- Seals two air ports between a robot vacuum's removable dust bin and its fixed duct. One port carries suction to the fan, the other the exhaust back.
- Datum: middle of the suction port, on the duct's face.
- Suction port: 47.6 × 13.7 mm. Exhaust port: 34 × 13.7 mm, centred 44 mm to one side at the same height.
- The duct's face is 89.2 × 18.1 mm: its walls reach 2.2 mm beyond the ports all round.
- The bin comes straight at the duct and stops 2.0 mm from it. Play in its catch can let it back to 2.25 mm.
- Up to 2,000 Pa between the ports, and to the outside.
- The bin's catch can hold about 10 N from this joint.
- Fine dust; the bin is pulled out every few days. The seal stays on the duct.
- 60,000 a year.

The gap moves between 2.0 and 2.25 mm, so the seal must still press at the wider end. Soft closed-cell foam 3 mm thick is squeezed by 33 % at the stop and 25 % at the catch's limit.

One frame serves both ports: 90.8 by 19.7 mm, with two windows that match the openings. The rims are 3 mm wide: 2.2 mm lies on the duct's face, and 0.8 mm overhangs it. Between the windows the ports leave 3.2 mm, and that strip keeps exhaust from short-circuiting into the suction side. One piece also sets both windows in line in a single move.

The foam's area is 90.8 × 19.7 − 81.6 × 13.7 = 671 mm², of which the duct's face backs 89.2 × 18.1 − 81.6 × 13.7 = 497 mm². At roughly 10 kPa for this squeeze it pushes back with about 5 N, or 7 N if the overhang pressed in full, within what the catch can hold. Wider rims would add push only on a wider duct face.

It is flat, so a steel-rule die cuts it from sheet. Adhesive holds it to the duct, and the bin presses it square on without rubbing.

The part in FreeCAD (millimetres):

```python
"""Outlet seal. The origin is the middle of the whole frame, on the duct's face, and z points to the bin. The suction port's middle lies at x = 18.6."""

import FreeCAD as App
import Part
from FreeCAD import Vector

SEAL_T = 3
OUTLET = (23.8, 46.6, 60.3)
EXHAUST_X = (-61, -27)
SEAL_WEB = 3  # the bin squeezes the foam by 33 % at its stop, and by 25 % against its catch: about 5 N in soft foam
OUTLET_PORTS = [EXHAUST_X, (-OUTLET[0], OUTLET[0])]


def seal_middle(ports):
    return (ports[0][0] + ports[-1][1]) / 2


def seal_windows(ports):
    return [((x0 + x1) / 2 - seal_middle(ports), x1 - x0) for x0, x1 in ports]


def rounded_block(x, width, height, radius):
    block = Part.makeBox(width, height, SEAL_T, Vector(x - width / 2, -height / 2, 0))
    uprights = [e for e in block.Edges if e.BoundBox.ZLength > SEAL_T / 2]
    return block.makeFillet(radius, uprights)


ports = OUTLET_PORTS
height = OUTLET[2] - OUTLET[1]

seal = rounded_block(0, ports[-1][1] - ports[0][0] + 2 * SEAL_WEB, height + 2 * SEAL_WEB, 2)
for x, width in seal_windows(ports):
    seal = seal.cut(rounded_block(x, width, height, 0.6))

result = seal
Part.show(result)
```
